Two controls on a grinding machine, an oil valve and a swinging arm, are each worked by a hand lever with a bought 32 mm ball knob, threaded M10 and 18 mm deep. Each hub offers a reamed hole 12 mm in diameter and 16 mm deep; measured from its mouth, at least 75 mm must stay free for the fingers before the knob begins. The stiffer control may need 150 N at the knob, whose centre lies 13 mm beyond its seat. The levers live in oil and coolant mist, are never taken out, and 60 are needed a year.

A lever that never comes out can be pressed in, which needs no thread or cross pin in the hub. The shank is 12.03 mm by 15 mm, a light press in the 12 mm hole, and stops 1 mm short of its floor.

I use bright free-cutting bar of 13 mm. The middle stays as drawn, and only the two ends are turned. The small step from 13 to 12 mm is the shoulder that sets the depth.

From there it is 90 mm to the knob's seat, which leaves a hand's width with some to spare. An undercut of 7.8 mm, 3 mm long, lets the knob screw home against the shoulder; 13 mm of M10 follow.

The worst section is the shank at the hole's mouth. 150 N x 103 mm on a 12 mm round gives about 90 MPa, well within what drawn steel of this kind bears.

The part in CadQuery (millimetres):

```python
"""Short lever."""

import cadquery as cq

PITCH = {4: 0.7, 5: 0.8, 6: 1, 8: 1.25, 10: 1.5, 12: 1.75, 16: 2, 24: 3}


def relief(d):
    """The diameter of the undercut behind a thread."""
    return round(d - 1.5 * PITCH[d], 1)


SHORT_LEVER = 90
LEVER_D = 13
LEVER_SHANK = (12, 15)


def lever_rod(length):
    """A rod with a shank that is pressed home, and M10 for its knob; length is from shoulder to shoulder."""
    return (
        cq.Workplane("XY", origin=(0, 0, -LEVER_SHANK[1]))
        .circle((LEVER_SHANK[0] + 0.03) / 2)
        .extrude(LEVER_SHANK[1])
        .faces("<Z")
        .chamfer(1)
        .faces(">Z")
        .workplane()
        .circle(LEVER_D / 2)
        .extrude(length)
        .faces(">Z")
        .workplane()
        .circle(relief(10) / 2)
        .extrude(3)
        .faces(">Z")
        .workplane()
        .circle(10 / 2)
        .extrude(13)
        .faces(">Z")
        .chamfer(1)
    )


result = lever_rod(SHORT_LEVER)
```
